One length of a conveyor's cross shaft, through which a chain drives toothed-belt pulleys.

All positions are from its left end, where the next length begins 1 mm away:

- 0 to 34 mm: half of a 25 mm clamp coupling, which passes torque on
- 294 and 894 mm: keyed pulleys
- 717 mm: keyed sprocket, with its chain at 728 mm
- 209 and 809 mm: pulleys that turn freely on ball bearings, bore 25 mm
- 365 and 965 mm: self-aligning bearings that carry the shaft
- Keys: 8 × 7 × 28 mm, to DIN 6885

Hubs and bearings are pushed on from both ends. Normal running takes about 1.3 Nm. In a jam the motor gives 57 Nm, and the chain pulls with 2,200 N. The shaft turns at about 100 rpm. Needed: 50 a year.

Everything is threaded on from the ends, so the shaft may have no shoulders. It is one C45 bar, 994 mm long, ground to 24.97 mm (25 f7) over its whole length, with 1 mm chamfers to start the bearings.

Three key seats are milled at 294, 717 and 894 mm, each 8 mm wide, 28 mm long and 4 mm deep. Their ends are closed, so a key can't creep along as a hub is pushed over it. All three lie in one line, which needs one clamping and keeps the keys in sight together.

The jam decides the strength. The chain pulls between bearings 600 mm apart: 2,200 × 363 × 237 / 600 = 315 Nm. At the sprocket's key seat that gives about 250 MPa, under the yield of normalised C45 at this diameter, some 305 MPa. Normal running needs a small fraction of that torque. The bar is oiled, since plating would spoil the ground fit.

CAD program (build123d, mm):

```python
"""Long shaft."""

import math
from build123d import *

ROLLERS, ROLLER_PITCH, FIRST_ROLLER = 16, 300, 75
ROLLER_X = [FIRST_ROLLER + k * ROLLER_PITCH for k in range(ROLLERS)]
GAP_X = [x + ROLLER_PITCH / 2 for x in ROLLER_X[:-1]]
STRAND_X = [GAP_X[k] for k in (7, 9, 12, 14)]
PULLEY_W = 28
SHAFT_D = 25
KEY_W = 8
KEY_DEPTH = 4
GROUND_D = 24.97
END_CHAMFER = 1
KEY_FLOOR = SHAFT_D / 2 - KEY_DEPTH
BEAM_X = (2310, 4440)
MID_X = sum(BEAM_X) / 2
SHAFT_X = {"End shaft": (2225, 2710), "Middle shaft": (2711, 3530), "Long shaft": (3531, 4525), "Short shaft": (2345, 3330), "Bridge shaft": (3331, 4375)}  # the lengths, from and to
STRAND_OFFSET = 85
MIDDLE_X = [x + math.copysign(STRAND_OFFSET, MID_X - x) for x in STRAND_X]
GEAR_HALF = 46
ARM_GEAR_X = 4180
BRIDGE_GEAR_X = 3890
OUTPUT_SEAT = 22
ADD = Mode.ADD
CUT = Mode.SUBTRACT


def near(middle, size):
    return (middle - size / 2, middle + size / 2)


def outline(*points):
    """A face through points (u, v), with a radius at those given as (u, v, radius)."""
    if sum(a[0] * b[1] - a[1] * b[0] for a, b in zip(points, points[1:] + points[:1])) < 0:
        points = points[::-1]
    with BuildSketch() as face:
        Polygon(*[p[:2] for p in points], align=None)
        for radius in sorted({p[2] for p in points if len(p) > 2}):
            corners = [p for p in points if p[2:] == (radius,)]
            fillet([v for v in face.vertices() if any(math.dist((v.X, v.Y), p[:2]) < 0.001 for p in corners)], radius)
    return face.sketch


def prism(axis, face, span, mode=ADD):
    """Extrudes a face over span. Its u and v are the two other axes, in the order x, y, z."""
    plane, sense = {"x": (Plane.YZ, 1), "y": (Plane.XZ, -1), "z": (Plane.XY, 1)}[axis]
    extrude(plane.offset(sense * span[0]) * face, amount=sense * (span[1] - span[0]), dir=plane.z_dir, mode=mode)


def slots(axis, runs, width, span):
    """Slots, each between the two centres of a run."""
    with BuildSketch() as face:
        for a, b in runs:
            SlotCenterPoint((Vector(a) + Vector(b)) / 2, b, width)
    prism(axis, face.sketch, span, CUT)


def turned(*points, mode=ADD):
    """Revolves the half section through points (radius, z) about z."""
    revolve(Plane.XZ * outline(*points), Axis.Z, mode=mode)


def round_bar(diameter, span):
    """Along z, with both ends chamfered."""
    (a, b), r, c = span, diameter / 2, END_CHAMFER
    turned((0, a), (r - c, a), (r, a + c), (r, b - c), (r - c, b), (0, b))


def key_seats(piece):
    """Where the keyed hubs sit on a length of cross shaft, from its left end."""
    start, end = SHAFT_X[piece]
    hubs = (*MIDDLE_X, BRIDGE_GEAR_X - GEAR_HALF - OUTPUT_SEAT) if piece in ("Short shaft", "Bridge shaft") else (*STRAND_X, ARM_GEAR_X + GEAR_HALF + OUTPUT_SEAT)
    return sorted(x - start for x in hubs if start < x < end)


piece = "Long shaft"

start, end = SHAFT_X[piece]
with BuildPart() as shaft:
    round_bar(GROUND_D, (0, end - start))
    slots("x", [[(0, z) for z in near(seat, PULLEY_W - KEY_W)] for seat in key_seats(piece)], KEY_W, (KEY_FLOOR, SHAFT_D))

result = shaft.part
```
